We need the piece that joins a motorcycle mirror's stem to the handlebar lever perch; 20,000 a year. Take the perch's flat top face as datum.

Below it is an M10 x 1.25 right-hand hole, 16 mm deep, threaded up to the face and chamfered there to 10 mm, with a core as small as 8.65 mm. The joint is tightened to 25 N m. From above comes the stem's foot, M10 x 1.25 left-hand, with 12 mm engaged; it must turn half a turn either way for setting. A lock nut, 16 mm across flats, then jams on your top face at 20 N m.

A hand on the mirror puts up to 27.5 N m of bending on the perch face. A rubber cover leaves a 19 mm circle round you, and your top face may stand up to 25 mm above the datum. Expect rain and road salt.

Both threads are given, so the work is in seating the shoulder and fitting the two threads end to end. The male end is 15 mm long: 13 mm of thread, then a 2 mm neck of 8.4 mm. The neck passes the 8.65 mm core, so the shoulder seats without a counterbore; the R0.4 in its corner lies in the hole's chamfer.

25 N m gives about 12.5 kN, or 226 MPa of tension in the neck. The 16 mm seat starts to open at about 35 N m of bending, above the 27.5 asked.

The hexagon is 16 mm across flats, for the lock nut's spanner, and 22 mm long. It holds 15 mm of left-hand thread, enough for 12 mm of stem plus the 0.6 mm of setting. The 17.5 mm hole and its point end 1.9 mm above the shoulder.

At this volume it is cold headed from C10C wire, the male thread and neck rolled, the hole tapped, and the piece zinc plated.

The model, in FreeCAD:

```python
"""Adaptor, upright, with the tip of its male end on z = 0; the perch's top face, the brief's datum, is at z = MOUNT_L."""

from math import cos, radians, sin, tan
import FreeCAD as App
import Part
from FreeCAD import Vector

MOUNT_D = 10
MOUNT_L = 15
NECK_D, NECK_L, NECK_FILLET = 8.4, 2, 0.4  # undercut below the core of the perch's thread, so that the shoulder seats
TIP_CHAMFER = 0.8
HEX_AF, HEX_L = 16, 22  # for the same spanner as the lock nut
TAP_L, CORE_D, CORE_L, CORE_POINT = 15, 8.8, 17.5, 2.6  # M10 x 1.25 left-hand for the stem
HEX_TOP = MOUNT_L + HEX_L


def hexagon(across_flats, height):
    """A hexagon on z = 0, its corners chamfered at 30 degrees."""
    r = across_flats / 2
    corner = r / cos(radians(30))
    drop = (corner - r) * tan(radians(30))
    profile = Part.makePolygon([
        Vector(0, 0, 0),
        Vector(r, 0, 0),
        Vector(2 * corner - r, 0, 2 * drop),
        Vector(2 * corner - r, 0, height - 2 * drop),
        Vector(r, 0, height),
        Vector(0, 0, height),
        Vector(0, 0, 0),
    ])
    envelope = Part.Face(profile).revolve(Vector(0, 0, 0), Vector(0, 0, 1), 360)
    # the seam goes to the middle of a flat, so that it splits no corner chamfer
    envelope = envelope.rotated(Vector(0, 0, 0), Vector(0, 0, 1), 30)
    outline = Part.makePolygon(
        [Vector(corner * cos(radians(60 * (i % 6))), corner * sin(radians(60 * (i % 6))), 0) for i in range(7)]
    )
    return Part.Face(outline).extrude(Vector(0, 0, height)).common(envelope)


mount = Part.makeCylinder(MOUNT_D / 2, MOUNT_L - NECK_L)
mount = mount.makeChamfer(TIP_CHAMFER, [e for e in mount.Edges if e.BoundBox.ZMax < 0.1])
neck = Part.makeCylinder(NECK_D / 2, NECK_L, Vector(0, 0, MOUNT_L - NECK_L))
adaptor = mount.fuse(neck).fuse(hexagon(HEX_AF, HEX_L).translated(Vector(0, 0, MOUNT_L)))

neck_box = App.BoundBox(
    -MOUNT_D / 2, -MOUNT_D / 2, MOUNT_L - 0.1,
    MOUNT_D / 2, MOUNT_D / 2, MOUNT_L + 0.1,
)
adaptor = adaptor.makeFillet(NECK_FILLET, [e for e in adaptor.Edges if neck_box.isInside(e.BoundBox)])

top = Vector(0, 0, HEX_TOP)
down = Vector(0, 0, -1)
csk_r = (MOUNT_D + 0.6) / 2
core = Part.makeCylinder(CORE_D / 2, CORE_L, top, down)
tap = Part.makeCylinder(MOUNT_D / 2, TAP_L, top, down)
csk = Part.makeCone(csk_r, 0, csk_r, top, down)
point = Part.makeCone(CORE_D / 2, 0, CORE_POINT, Vector(0, 0, HEX_TOP - CORE_L), down)

result = adaptor.cut(core).cut(tap).cut(csk).cut(point)
Part.show(result)
```
